This contact links two parallel stranded cables, on axes 38.5 mm apart, by biting through up to 2.4 mm of insulation into conductors of 13.4 to 17.3 mm, copper or aluminium. It stands in a blind slot, 56.6 mm long and 3.6 mm wide, in a glass-filled nylon jaw, between 2 mm walls, and must stay there when the jaw is turned over. Ribs in the slot, two on each wall and one at each end, leave 55.92 × 2.92 mm between them. From a datum plane, the cable seats are at 6 mm and the nylon deck between them, which it must stay below, at 13.5 mm; the slot's floor has its crown at −6 mm and a 47 mm radius, and about 17 mm from centre steps down to a concentric 53.4 mm radius. A 31 mm wide plate behind the floor pushes with 8.9 kN, of which one cable may take 60 %. Each carries 44 A, and 1,250 A for one second in a fault. Yearly need: 400,000.

A flat blade can be blanked from strip in one outline, symmetric so that it fits either way round. Five teeth a side stand on an 8 mm arc that centres the cable. The middle points are at 9.8 mm, 3.8 mm over the seat, and are coined from both faces to edges 1.2 mm long. Rounded gullets take the displaced insulation.

Bending sets the material. With the load shared evenly, the section beside the bridge, 3 × 14.4 mm, sees about 43 N·m, or 415 MPa; with 60 % on one cable I estimate 460. CuCr1Zr yields at 400 or more, so the edge may yield and the nylon walls must help. That needs testing. Current is easy: 44 A through 3 × 9.5 mm is 1.5 A/mm².

The back follows the slot's floor, to bed on all of it. The bridge tops out at 12 mm, under the deck. A 0.25 mm barb at each end bites into the slot's end rib. Tin plating suits aluminium strands.

CAD program (build123d, mm):

```python
"""Blade."""

from functools import cache
from math import radians, sqrt, tan
from build123d import *

ARCH_H = 15
ARCH_R = 56
GROOVE_Y = 19.25
RECESS_W = 32
RECESS_DEPTH, BARRIER = 7, 2  # the barrier is the nylon between a plate and the live blade
BACK_T = 2.6
GRIP = 0.08
CORE_DRAFT = 0.6
BLADE_T, BLADE_W = 3, 56
JAW_W, TEETH, TOOTH_PITCH, TOOTH_H, TIP_W = 16, 5, 3.2, 4, 0.3
GULLET_PITCH, GULLET_W, GULLET_R = 3.3, 1.2, 0.6  # they take the displaced insulation
CRADLE_Z, CRADLE_R = 17.8, 8  # the points lie on this arc
LAND, BEVEL_H = 1.2, 4.5  # the teeth are coined from both faces, down to an edge this long
JAW_Z, BRIDGE_Z, BRIDGE_W, BRIDGE_FOOT, BLEND_R = 9, 12, 8, 15, 2
BARB, BARB_H, BARB_Z = 0.25, 1, 3  # at both ends; it bites into the ribs
ARCH_Z = ARCH_R - ARCH_H  # axis of the slot's floor and the blade's back
BED_R = ARCH_R - RECESS_DEPTH
GROOVES = [-GROOVE_Y, GROOVE_Y]


def floor_section(width, top, sink=0, draft=CORE_DRAFT):
    """The section of the slot, of this width at the datum plane, z = 0: its floor steps up in the middle, where the plate is behind it."""
    with BuildSketch() as hump:
        half = RECESS_W / 2
        Polygon((-half, 0), (-half - ARCH_H / 2, -ARCH_H), (half + ARCH_H / 2, -ARCH_H), (half, 0), align=None)
        with Locations((0, ARCH_Z)):
            Circle(BED_R - BARRIER, mode=Mode.SUBTRACT)
    with BuildSketch() as section:
        side = [(width / 2 + z * tan(radians(draft)), z) for z in (-ARCH_H, top)]
        Polygon(*side, *[(-y, z) for y, z in side[::-1]], align=None)
        with Locations((0, ARCH_Z - sink)):
            Circle(ARCH_R - BACK_T, mode=Mode.INTERSECT)
        with Locations((0, -sink)):
            add(hump.sketch, mode=Mode.SUBTRACT)
        fillet([v for v in section.vertices() if v.Y < 0], BLEND_R)
    return section.sketch


def blade_outline():
    """A bridge between two toothed jaws, over a back that beds on the whole floor of its slot."""
    def flats(count, pitch, width, radius):
        """Both ends of each point or gullet, on an arc about the cable."""
        places = [(i - (count - 1) / 2) * pitch for i in range(count)]
        return [(GROOVE_Y + u + side * width / 2, CRADLE_Z - sqrt(radius**2 - u**2)) for u in places for side in (-1, 1)]

    jaw = sorted(flats(TEETH, TOOTH_PITCH, TIP_W, CRADLE_R) + flats(TEETH - 1, GULLET_PITCH, GULLET_W, CRADLE_R + TOOTH_H))
    half = [(BRIDGE_W / 2, BRIDGE_Z), (BRIDGE_FOOT / 2, JAW_Z), (GROOVE_Y - JAW_W / 2, JAW_Z), *jaw,
            (GROOVE_Y + JAW_W / 2, JAW_Z), (BLADE_W / 2, JAW_Z - 1), (BLADE_W / 2, 0)]
    with BuildSketch() as outline:
        Polygon(*half[::-1], *[(-y, z) for y, z in half], align=None)
        fillet([v for v in outline.vertices() if abs(v.X) < BRIDGE_FOOT / 2 + 1], BLEND_R)
        fillet([v for v in outline.vertices() if v.Y < JAW_Z + 0.1 and abs(abs(v.X) - GROOVE_Y) < JAW_W / 2 + 0.1], GULLET_R)
        add(floor_section(BLADE_W, BARB_Z, GRIP / 2, draft=0))
        # Barbs
        Polygon((BLADE_W / 2 + BARB, BARB_Z), (-BLADE_W / 2 - BARB, BARB_Z), (-BLADE_W / 2, BARB_Z - BARB_H), (BLADE_W / 2, BARB_Z - BARB_H), align=None)
    return outline.sketch


def bevels():
    """What the coining dies press from both faces of both jaws: a shallow cone about each cable."""
    with BuildPart() as cones:
        with BuildSketch():
            inner = LAND / 2 - (BLADE_T - LAND) / 2 / BEVEL_H
            Polygon((inner, 0), (BLADE_T / 2, 0), (BLADE_T / 2, CRADLE_R + BEVEL_H), (inner, CRADLE_R - 1), align=None)
            mirror(about=Plane.YZ)
        revolve(axis=Axis.X)
    return [Pos(0, y, CRADLE_Z) * cone for y in GROOVES for cone in cones.solids()]


@cache
def make_blade():
    """As it stands in the nylon jaw, about x = 0, with the datum plane at z = 0."""
    with BuildPart() as part:
        with BuildSketch(Plane.YZ):
            add(blade_outline())
        extrude(amount=BLADE_T / 2, both=True)
        add(bevels(), mode=Mode.SUBTRACT)
    return part.part


result = make_blade()
```
